- Carries the clamp where a robot's tool hose starts, behind the elbow, so that no pull on the hose reaches its plug or air union.
- Datum: elbow axis; x forward, z up.
- Mounting: lies flat on the 4 mm foot of a socket bracket and shares its two M5 screws, at (-68, 103) and (-46, 103).
- The same bracket has a flange that stands square to the mounting plane, from x = -88 to -84 and z = 88 to 122, with a 4 mm bend at its root.
- Clamp: foot 24 mm long in x and 54 mm high, centred at (-262, 105), with M6 inserts 20 mm above and below centre.
- Load: 100 N on the hose, in any direction.
- Needed: 1,500 a year.

Mounting and clamp lie in one plane, so the anchor can stay flat: a 6 mm plate of 6061-T6, laser-cut and tumbled, with no bend.

The socket bracket's flange stands between the two ends. The plate therefore rises over it as a strip from z = 125 to 152, 3 mm clear of the flange's top, and drops again to the clamp. The mounting end stops at x = -78, clear of the bend.

The strip is weakest against a sideways pull. At x = -78 the lever to the clamp is 184 mm, so 100 N gives 18.4 N m on 27 × 6²/6 = 162 mm³, or 114 MPa. That is under half the alloy's yield. A pull up or down bends the strip on edge, at about 25 MPa.

The rear end is 24 mm wide, as the clamp's foot is.

CAD program (FreeCAD, mm):

```python
"""Hose anchor."""

import math

import FreeCAD as App
import Part
from FreeCAD import Vector

CLEAR = {3: 3.4, 4: 4.5, 5: 5.5, 6: 6.6, 8: 9, 10: 11, 12: 13.5, 16: 18, 20: 22}


def moved(points, by):
    return [(p[0] + by[0], p[1] + by[1], *p[2:]) for p in points]


CHEEK_Y = (-62, -79)
SOCKET_SCREWS = [(-68, 103), (-46, 103)]
BAND_T = 4
STAY_T = 6
ANCHOR_Y = CHEEK_Y[0] + BAND_T + STAY_T
CONDUIT_AT = (-262, 105)
HOSE_ANCHOR = [(-36, 92, 4), (-36, 152, 24), (-274, 152, 16), (-274, 76, 4), (-250, 76, 4), (-236, 125, 10), (-78, 125, 3), (-78, 92, 4)]
CONDUIT_SCREWS = [(0, -20), (0, 20)]


def outline(points, y):
    """A closed face at y through (x, z) corners; the third number rounds that corner."""
    corners = [Vector(p[0], y, p[1]) for p in points]
    arcs = []
    for i, corner in enumerate(corners):
        radius = points[i][2]
        back = (corners[i - 1] - corner).normalize()
        ahead = (corners[(i + 1) % len(corners)] - corner).normalize()
        half = back.getAngle(ahead) / 2
        reach = radius / math.tan(half)
        middle = (back + ahead).normalize() * (radius / math.sin(half) - radius)
        arcs.append((corner + back * reach, corner + middle, corner + ahead * reach))

    edges = []
    for i, arc in enumerate(arcs):
        edges.append(Part.LineSegment(arcs[i - 1][2], arc[0]).toShape())
        edges.append(Part.Arc(*arc).toShape())
    return Part.Face(Part.Wire(edges))


def discs(points, diameter, y, depth):
    """Round cutters at (x, z) points, running from y towards -y."""
    return [Part.makeCylinder(diameter / 2, depth, Vector(u, y, v), Vector(0, -1, 0)) for u, v in points]


anchor = outline(HOSE_ANCHOR, ANCHOR_Y).extrude(Vector(0, -STAY_T, 0))
anchor = anchor.cut(discs(SOCKET_SCREWS, CLEAR[5], ANCHOR_Y, STAY_T))
anchor = anchor.cut(discs(moved(CONDUIT_SCREWS, CONDUIT_AT), CLEAR[6], ANCHOR_Y, STAY_T))

result = anchor
Part.show(result)
```
